This is the fixed half of a clamp that bonds bare copper wires to a steel post in damp floor voids. The datum is its outer corner at half height, between side face x = 0 and front face y = 0; a 5/16-18 bolt runs along y at x = -11.75, its head on a 19 mm washer on the front face, and pulls a moving jaw whose tongue (10.7 wide, 15.7 tall, on a neck 9.2 tall) must be guided to y = 77.5 and stopped at y = 6.5. Round posts of up to 50.8 mm push with 5.2 kN near x = -46, a 38.1 mm square one with 4.3 near x = -64, while the bolt and two 5/16-18 studs, at x = -35 in front and y = 38.5 at the side, pull 8.5 kN each; the studs press wires up to 18.1 mm above or below them, under caps whose edges pass at 19.5, and we need 8,000 a year.

The tongue needs a long guide, so the body is an L whose arm is hollow. The channel is 11.5 x 16.5 mm, 0.4 clear of the tongue a side, and opens toward the post through a 10 mm slot between lips 4 thick. The arm is 81 long, which covers the tongue at y = 77.5.

At 8,000 a year I cast it in sand, in nickel-aluminium bronze C95500 for the damp and the load, with one core for channel, slot and front window. Two cheeks in the window, ending at y = 6.5, stop the tongue.

The fixed jaw's hollow has a 28 mm radius, so the largest post reaches its floor. Hollow and seats are milled. The arm is 24 tall, but each seat flares to 37, which backs wires 18.1 from the stud and stays inside the caps' edges.

The outer wall, 6 thick, holds the side stud's thread. The square post bends the arm with 4.3 x 52.25 = 225 N m, to about 210 MPa. There phosphor bronze yields; C95500, good for 275, yields locally, so the body is cast in that.

The part in CadQuery (millimetres):

```python
"""Body."""

import cadquery as cq

THREAD_D = 7.94
DRAFT, CORE_DRAFT, EDGE_R = 1.5, 0.5, 1
STOCK = 2  # milled off the two outer faces, which hold the wire seats
CORE_PRINT = 14
ARM_L, ARM_W, ARM_H, ARM_END_R = 81, 21.5, 24, 6
HOLLOW_R, HOLLOW_Y, HOLLOW_BLEND = 28, 26.5, 10  # seats a post of up to 2 in
HOLLOW_CAST_R = 32  # cast flatter, which leaves stock to mill the hollow straight
BACK_R, BACK_X = 23, -43
HORN, HORN_R = (-66, 19.3), 2.5
FRONT_SEAT_X, SIDE_SEAT_Y, SEAT_H = -35, 38.5, 37
LIP_L, LIP_T, LIP_TAPER, LIP_FLARE, LIP_CORNER, LIP_R = 31.5, 5.5, 15, 6.5, 4, 1.5
WINDOW_W, WINDOW_H = 13.5, 18
WALL = 6
CHANNEL_W, CHANNEL_H, CHANNEL_R = 11.5, 16.5, 0.8  # the jaw's guide
SLOT_H, SLOT_Y, SLOT_R = 10, 13, 4  # opens the guide toward the post; its end is rounded against the arm's bending
CHEEK_L, CHEEK_H, CHEEK_GAP = 6.5, 13, 6  # in the window: they carry the bolt's head and stop the jaw
BOLT_HOLE, BOLT_SWING = 11, 0.6  # set toward the post, where the loaded jaw swings the bolt
BOLT_X = -WALL - CHANNEL_W / 2


def corner(point):
    return cq.selectors.NearestToPointSelector((*point, 0))


def rounded_rect(x, y, width, height, radius):
    """A rounded rectangle with its low corner at x, y."""
    return (
        cq.Sketch()
        .push([(x + width / 2, y + height / 2)])
        .rect(width, height)
        .reset()
        .vertices()
        .fillet(radius)
        .reset()
    )


def drafted(outline, height, edge=EDGE_R, angle=DRAFT):
    """An outline in the parting plane, drawn up and down with draft and rounded edges."""
    return (
        cq.Workplane("XY")
        .placeSketch(outline)
        .extrude(height / 2, taper=angle)
        .faces(">Z")
        .edges()
        .fillet(edge)
        .mirror("XY", union=True)
    )


def body_casting():
    """The outside of the body as cast, with stock on both seats and in the hollow."""
    # the flat top, flared into a lip at each seat
    feet = (
        cq.Sketch()
        .push([(FRONT_SEAT_X, -LIP_T)])
        .rect(LIP_L, 4 * LIP_T)
        .reset()
        .push([(LIP_T, SIDE_SEAT_Y)])
        .rect(4 * LIP_T, LIP_L)
        .reset()
        .vertices()
        .fillet(LIP_CORNER)
        .reset()
    )
    lips = (
        cq.Workplane("XY", origin=(0, 0, ARM_H / 2))
        .placeSketch(feet)
        .extrude((SEAT_H - ARM_H) / 2, taper=LIP_TAPER)
    )
    relief = (
        cq.Workplane("XY")
        .box(3 * ARM_L, 3 * ARM_L, ARM_H)
        .union(lips)
        .faces(">Z")
        .edges()
        .fillet(LIP_R)
        .edges(cq.selectors.BoxSelector((-ARM_L, -ARM_L, ARM_H / 2 - 0.01), (ARM_L, ARM_L, ARM_H / 2 + 0.01)))
        .fillet(LIP_FLARE)
    )
    outline = (
        cq.Workplane("XY")
        .moveTo(BACK_X, -STOCK)
        .lineTo(STOCK, -STOCK)
        .lineTo(STOCK, ARM_L)
        .lineTo(-ARM_W, ARM_L)
        .lineTo(-ARM_W, HOLLOW_Y)
        .radiusArc(HORN, HOLLOW_CAST_R)
        .radiusArc((BACK_X, -STOCK), -BACK_R)
        .close()
        .val()
    )
    plan = (
        cq.Sketch()
        .face(outline)
        .reset().vertices(corner(HORN)).fillet(HORN_R)
        .reset().vertices(corner((-ARM_W, HOLLOW_Y))).fillet(HOLLOW_BLEND)
        .reset().vertices(corner((-ARM_W, ARM_L))).fillet(2 * EDGE_R)
        .reset().vertices(corner((0, 0))).fillet(2 * EDGE_R)
        .reset().vertices(corner((0, ARM_L))).fillet(ARM_END_R)
        .reset()
    )
    return (
        cq.Workplane("XY")
        .placeSketch(plan)
        .extrude(SEAT_H, taper=DRAFT)
        .intersect(relief)
        .faces()
        .filter(lambda face: 0 < face.normalAt().z < 0.05)  # the drafted sides
        .edges()
        .filter(lambda edge: edge.BoundingBox().zmin > ARM_H / 4)
        .fillet(EDGE_R)
        .mirror("XY", union=True)
    )


def channel():
    """The core, with its prints: the window in the corner, and the T-channel that guides the jaw."""
    window = rounded_rect(BOLT_X - WINDOW_W / 2, -CORE_PRINT, WINDOW_W, CHEEK_L + CORE_PRINT, 1.5 * EDGE_R)
    bore = rounded_rect(BOLT_X - CHANNEL_W / 2, 0, CHANNEL_W, ARM_L + CORE_PRINT, 2 * EDGE_R)
    slot = rounded_rect(
        -ARM_W - CORE_PRINT, SLOT_Y, ARM_W + BOLT_X + CORE_PRINT, ARM_L - SLOT_Y + CORE_PRINT / 2, SLOT_H / 2
    )
    # the two cheeks
    cheek = (
        cq.Sketch()
        .rect(ARM_W, CHEEK_H)
        .rect(CHEEK_GAP, CHEEK_H, mode="s")
        .circle(BOLT_HOLE / 2, mode="s")
    )
    cheeks = (
        cq.Workplane("XZ", origin=(BOLT_X - BOLT_SWING, -STOCK, 0))
        .placeSketch(cheek)
        .extrude(-STOCK - CHEEK_L)
    )
    return (
        drafted(window, WINDOW_H)
        .union(drafted(bore, CHANNEL_H, CHANNEL_R, CORE_DRAFT))
        .union(drafted(slot, SLOT_H, SLOT_R))
        .cut(cheeks)
    )


def hollow():
    """The room for the post; its edge is the fixed jaw's grip."""
    outline = (
        cq.Workplane("XY")
        .moveTo(-ARM_W, HOLLOW_Y)
        .radiusArc(HORN, HOLLOW_R)
        .lineTo(HORN[0], SIDE_SEAT_Y)
        .lineTo(-ARM_W, SIDE_SEAT_Y)
        .close()
        .val()
    )
    room = cq.Sketch().face(outline).reset().vertices(corner((-ARM_W, HOLLOW_Y))).fillet(HOLLOW_BLEND).reset()
    return cq.Workplane("XY").placeSketch(room).extrude(SEAT_H, both=True)


# what the milling of the two seats leaves
milled = (
    cq.Workplane("XY")
    .box(2 * ARM_L, 2 * ARM_L, 2 * SEAT_H, centered=(False, False, True))
    .translate((-2 * ARM_L, 0, 0))
)
# 5/16-18 UNC, through the fixed jaw
front_hole = cq.Workplane("XZ", origin=(FRONT_SEAT_X, 0, 0)).circle(THREAD_D / 2).extrude(-HOLLOW_Y)
# 5/16-18 UNC, through the wall
side_hole = cq.Workplane("YZ", origin=(0, SIDE_SEAT_Y, 0)).circle(THREAD_D / 2).extrude(BOLT_X)

result = (
    body_casting()
    .cut(channel())
    .cut(hollow())
    .intersect(milled)
    .cut(front_hole)
    .cut(side_hole)
)
```
